- Cross frame in the tail boom of a small drone. It keeps the two side walls apart and square, and carries the rear end of the avionics shelf.
- Heights z are from the wing's underside, widths from the centre line, mm.
- Side walls: inner faces 87.4 apart. Floor's upper face at z = -19.6, deck's underside at z = 33.9.
- A 6 x 6 stringer lies in each of the four corners.
- The shelf ends in a tongue 40 wide and 3 thick, with its underside at z = -12. It is pushed in from the front.
- Six thin leads pass at z = 16 to 23, within 16 of the centre, and cooling air flows aft to an outlet.
- Load from the shelf: about 5 N at 4 g.
- Dry inside; 200 a year.

With 5 N on it, this frame is sized by handling and gluing, so 3 mm plywood is ample, and a laser cuts it complete. The outline leaves 0.05 mm to each wall, and the corners have 6.1 mm notches for the stringers.

One window does three jobs. It is 65 mm wide and 39 mm high, so leads and air pass freely. Its lower edge lies exactly at z = -12, so the shelf's tongue slides in and rests on it without a bracket. That leaves a sill 7.5 mm deep under the tongue.

The rims are 11 mm at the sides and 7 mm at the top. The window's corners have a 5 mm radius, which keeps about 6.5 mm of wood between window and stringer notch. That is the narrowest place in each upper corner.

CAD program (build123d, mm):

```python
"""Deck frame, drawn lying flat: x from the centre line, the brief's height z along y, the thickness toward the tail.

In the sizes and functions below, y is the place along the fuselage, forward from the wing's root leading edge.
"""

from math import radians, tan
from build123d import *

GLUE = 0.1  # a glue line
PLY = 3
SIDES = (1, -1)  # right, left
HALF_WIDTH, TAPER = 52, 0.7  # at y = 0; the sides close in toward the tail
TOP = 41
NOSE_SLOPE = 3.5
BOOM_SLOPE = 1
CENTRE_Y = -43
HATCH_Y = -200
DECK_Y = -429
WELL_Y = -712
END_Y = -868
FIREWALL_Y = 156
MID_FRAME_Y = -570
BELLY_Z = -76
BELLY = [(FIREWALL_Y, -58), (105, BELLY_Z), (HATCH_Y, BELLY_Z), (-290, -28), (END_Y, -6)]
STRINGER = 6
FRAME_RIM = 9
SHELF_Z = -12
BATTERY, BATTERY_Y = (88, 140, 75), 77  # 4 x 6 upright cells 21700, and their protection board at one end


def half(y):
    """Half the fuselage's width."""
    return HALF_WIDTH + y * tan(radians(TAPER))


def top(y):
    """Height of the fuselage's back."""
    return TOP - max(y - CENTRE_Y, 0) * tan(radians(NOSE_SLOPE)) - max(HATCH_Y - y, 0) * tan(radians(BOOM_SLOPE))


def belly(y):
    """Height of the fuselage's underside, between its bends."""
    (y0, z0), (y1, z1) = next(((a, b) for a, b in zip(BELLY, BELLY[1:]) if y >= b[0]), BELLY[-2:])
    return z0 + (z1 - z0) * (y - y0) / (y1 - y0)


FRAME_Y = {"stop": BATTERY_Y - BATTERY[1] / 2, "wing": CENTRE_Y, "hatch": HATCH_Y + PLY, "deck": DECK_Y, "boom": MID_FRAME_Y, "tail": WELL_Y + PLY}  # front faces


def outline(points, radii=None):
    """A polygon; radii rounds its corners, all alike or one number a corner."""
    radii = radii if isinstance(radii, (list, tuple)) else [radii] * len(points)
    with BuildSketch() as shape:
        with BuildLine():
            Polyline(*points, close=True)
        make_face()
        for point, radius in zip(points, radii):
            if radius:
                fillet(shape.vertices().sort_by_distance((*point, 0))[0], radius)
    face = shape.sketch.face()
    return face if face.normal_at().Z > 0 else -face


def panel(u0, u1, v0, v1, radius=None):
    return outline([(u0, v0), (u1, v0), (u1, v1), (u0, v1)], radius)


y = FRAME_Y["deck"]
sill = SHELF_Z

w, z0, z1 = half(y - PLY) - PLY - 0.05, belly(y - PLY) + PLY + 0.05, top(y - PLY) - PLY - 0.05
with BuildPart() as frame:
    with BuildSketch():
        add(panel(-w, w, z0, z1))
        with Locations(*[(s * w, z) for s in SIDES for z in (z0, z1)]):
            Rectangle(2 * (STRINGER + GLUE), 2 * (STRINGER + GLUE), mode=Mode.SUBTRACT)
        add(panel(FRAME_RIM + 2 - w, w - FRAME_RIM - 2, sill or z0 + 7, z1 - 7, 5), mode=Mode.SUBTRACT)
    extrude(amount=PLY)

result = frame.part
```
